Needed: the rear end of a servo motor, 600 a year, for splash and oil mist. x runs forward from its rear face, y and z from the shaft axis.

- Body joins at x = 26.5: 55 square, bore 48 x 6 deep, 1.5 O-ring. M3 x 30 screws at (18.5, 23) and quarter turns; 3 mm dowel, 4 proud, at (14.5, -23.5).
- Bearing 10 x 22 x 6 from x = 27 must slide; a wave washer 21.5 x 17 fills 1 mm behind it. 40 N radial, 70 N axial. A 13 mm spacer turns behind.
- Resolver rim 36.8 across, x = 18.5 to 23.5, turnable. Three clamps at 0, 120 and 240° from y, M2.5 x 6 at radius 21, reach 2.7 outward, 7 wide, and rest level with the rim's rear face.
- Cover: M2.5 at (24.3, 14.5) and quarter turns, entering 5.
- Top: M2.5 on a 19.8 square about x = 13, y = 14, entering 3.5; 10 mm lead hole at (13, 10.5).
- Sensor leads: 2.5 passage at radius 20.6, 54°.

Bearing and resolver must share an axis, so this is a turned piece: 6061 square bar, machined from both sides, then milled, drilled and tapped on three sides.

From the rear come a 44 bore for the resolver's leads and clamps, a 36.84 pilot in which the resolver turns with 0.04 play, and a wall with a 17 bore that clears the spacer by 2 mm all round. The bearing's seat is bored from the front, 22.02 for a sliding fit, in a 28 mm boss. Its floor at x = 26 leaves the washer its 1 mm.

Three 9 mm niches stop level with the resolver's rim. The floor inside them lies 0.3 deeper, so each clamp bridges from ledge to rim and still bites if the rim sits 0.2 low.

The top screw holes are blind, 4.9 deep, and leave about 0.8 mm over the 44 bore, so no coolant gets in along the screws. The 3.3 counterbores let the M3 x 30 screws enter the body by 6.8.

CAD program (build123d, mm):

```python
"""Rear housing. The solid's origin is on the axis, in its rear face.

The stations X_... and the x of SIGNAL_BLOCK and SIGNAL_HOLE are measured from 5 mm (X_REAR) behind that face.
"""

import math
from build123d import *

FRAME = 55
X_REAR = 5
X_MAIN = 31.5
REAR_L = X_MAIN - X_REAR
EDGE = 0.2  # broken edge on each side of a seam
LEAD_IN = 0.5
REAR_ROUND = 76.4
PLATE_SCREW = (24.3, 14.5)  # one of four in a pinwheel
SCREWS = {2.5: (0.45, 2.9, 4.5, 2), 3: (0.5, 3.4, 5.5, 2.5)}
SMALL, LARGE = 2.5, 3
COUNTERBORE_D, COUNTERBORE_DEPTH = 6, 3.3
PLATE_TAP = (SMALL, 6, 7.5)
FOOT_TAP = (SMALL, 4.2, 4.9)
CLAMP_TAP = (SMALL, 5.5, 6.8)
REAR_SCREW = (18.5, 23)
REAR_DOWEL = (14.5, -23.5)
DOWEL_DEPTH = 4.5
DOWEL_SLIP = 3.1
REAR_BORE = 48
NECK_BORE = 44  # leaves the wall above it thick enough for the blind screw holes in the top
REGISTER_L = 5
REGISTER_PLAY = 0.05
GROOVE_W = 2
GROOVE_DEPTH = 1.15
GROOVE_AT = 1.5
REAR_BEARING = (10, 22, 6)
X_REAR_BEARING = 32
SEAT_SLIDE = 0.02
BOSS_D, X_BOSS, WALL_BORE = 28, 39, 17  # rear bearing boss, and the hole in the wall behind it
WAVE_GAP = 1
X_RESOLVER, RESOLVER_L, RESOLVER_RIM_L = 12.5, 16, 5
RESOLVER_D = 36.8
X_WALL = X_RESOLVER + RESOLVER_L
X_RIM = X_WALL - RESOLVER_RIM_L
X_FLOOR = X_RIM + 0.3  # each clamp bridges the floor from the ledge of its niche to the rim, so it still bites on a rim that is 0.2 off
NICHE_D, NICHE_AT = 9, 20.3
PILOT_D = RESOLVER_D + 0.04
CLAMP_AT = 21
SCREW_SQUARE = 19.8
SIGNAL_BLOCK = (18, 14)
LEAD_HOLE_D = 10
LEAD_HOLE_DEPTH = 14
SIGNAL_HOLE = (18, 10.5)
SENSOR_HOLE_D, SENSOR_HOLE_AT = 2.5, (20.6, 54)  # through the bearing wall, at (radius, angle)
DOWN = (Align.CENTER, Align.CENTER, Align.MAX)


def polar(radius, angle):
    return radius * math.cos(math.radians(angle)), radius * math.sin(math.radians(angle))


def pinwheel(y, z):
    """A place and its three images, a quarter turn apart."""
    return [(y, z), (-z, y), (-y, -z), (z, -y)]


def foot_screws(x, y):
    return [(x + dx, y + dy) for dx, dy in pinwheel(SCREW_SQUARE / 2, SCREW_SQUARE / 2)]


def facing(x, way, places=((0, 0),)):
    """Places (y, z) on a face at x that looks forward (way 1) or back (way -1)."""
    return [Location((x, y, z), (0, 90 * way, 0)) for y, z in places]


def on_top(start, places):
    """Places (x, y) on the top of a housing that begins at that station."""
    return [Location((x - start, y, FRAME / 2)) for x, y in places]


def half_section(outline):
    """A sketch to revolve about X, from (x, diameter) corners."""
    with BuildSketch() as sketch:
        with BuildLine():
            Polyline([(x, d / 2) for x, d in outline], close=True)
        make_face()
    return sketch.sketch


def drill(d, depth):
    Cylinder(d / 2, depth, align=DOWN, mode=Mode.SUBTRACT)


def tap(thread, thread_depth, drill_depth):
    drill(thread - SCREWS[thread][0], drill_depth)
    drill(thread, thread_depth)


def register(x, way, bore):
    """Outline of a register that stands on the face at x, with its O-ring groove and lead-in."""
    d, root = bore - REGISTER_PLAY, bore - 2 * GROOVE_DEPTH
    steps = [(0, d), (GROOVE_AT, d), (GROOVE_AT, root), (GROOVE_AT + GROOVE_W, root), (GROOVE_AT + GROOVE_W, d), (REGISTER_L - LEAD_IN, d), (REGISTER_L, d - 2 * LEAD_IN)]
    return [(x + way * along, across) for along, across in steps]


def end_edges(part):
    ends = part.faces().sort_by(Axis.X)
    return ends[0].outer_wire().edges() + ends[-1].outer_wire().edges()


CLAMP_ANGLES = (0, 120, 240)

ledge, floor, wall, nose = (x - X_REAR for x in (X_RIM, X_FLOOR, X_WALL, X_BOSS))
spring, seat = X_REAR_BEARING - WAVE_GAP - X_REAR, REAR_BEARING[1] + SEAT_SLIDE
with BuildPart() as housing:
    with BuildSketch(Plane.YZ):
        Rectangle(FRAME, FRAME)
        Circle(REAR_ROUND / 2, mode=Mode.INTERSECT)
    extrude(amount=REAR_L)
    chamfer(end_edges(housing), EDGE)
    revolve(half_section([(REAR_L, 0), *register(REAR_L, 1, REAR_BORE), (REAR_L + REGISTER_L, BOSS_D), (nose - LEAD_IN, BOSS_D), (nose, BOSS_D - 2 * LEAD_IN), (nose, 0)]), Axis.X)
    # From the back: resolver room, floor, resolver pilot, wall, bearing seat
    revolve(half_section([(0, 0), (0, NECK_BORE), (floor, NECK_BORE), (floor, PILOT_D + LEAD_IN), (floor + LEAD_IN, PILOT_D),
                          (wall, PILOT_D), (wall, WALL_BORE), (spring, WALL_BORE), (spring, seat), (nose - LEAD_IN, seat), (nose, seat + 2 * LEAD_IN), (nose, 0)]), Axis.X, mode=Mode.SUBTRACT)
    with Locations(facing(0, -1, [polar(NICHE_AT, a) for a in CLAMP_ANGLES])):
        drill(NICHE_D, ledge)
    with Locations(facing(0, -1, pinwheel(*REAR_SCREW))):
        drill(SCREWS[LARGE][1], REAR_L)
        drill(COUNTERBORE_D, COUNTERBORE_DEPTH)
    with Locations(facing(0, -1, pinwheel(*PLATE_SCREW))):
        tap(*PLATE_TAP)
    with Locations(facing(ledge, -1, [polar(CLAMP_AT, a) for a in CLAMP_ANGLES])):
        tap(*CLAMP_TAP)
    with Locations(facing(floor, -1, [polar(*SENSOR_HOLE_AT)])):
        drill(SENSOR_HOLE_D, nose - floor)
    with Locations(facing(REAR_L, 1, [REAR_DOWEL])):
        drill(DOWEL_SLIP, DOWEL_DEPTH)
    # Seat of the signal block
    with Locations(on_top(X_REAR, foot_screws(*SIGNAL_BLOCK))):
        tap(*FOOT_TAP)
    with Locations(on_top(X_REAR, [SIGNAL_HOLE])):
        drill(LEAD_HOLE_D, LEAD_HOLE_DEPTH)

result = housing.part
```
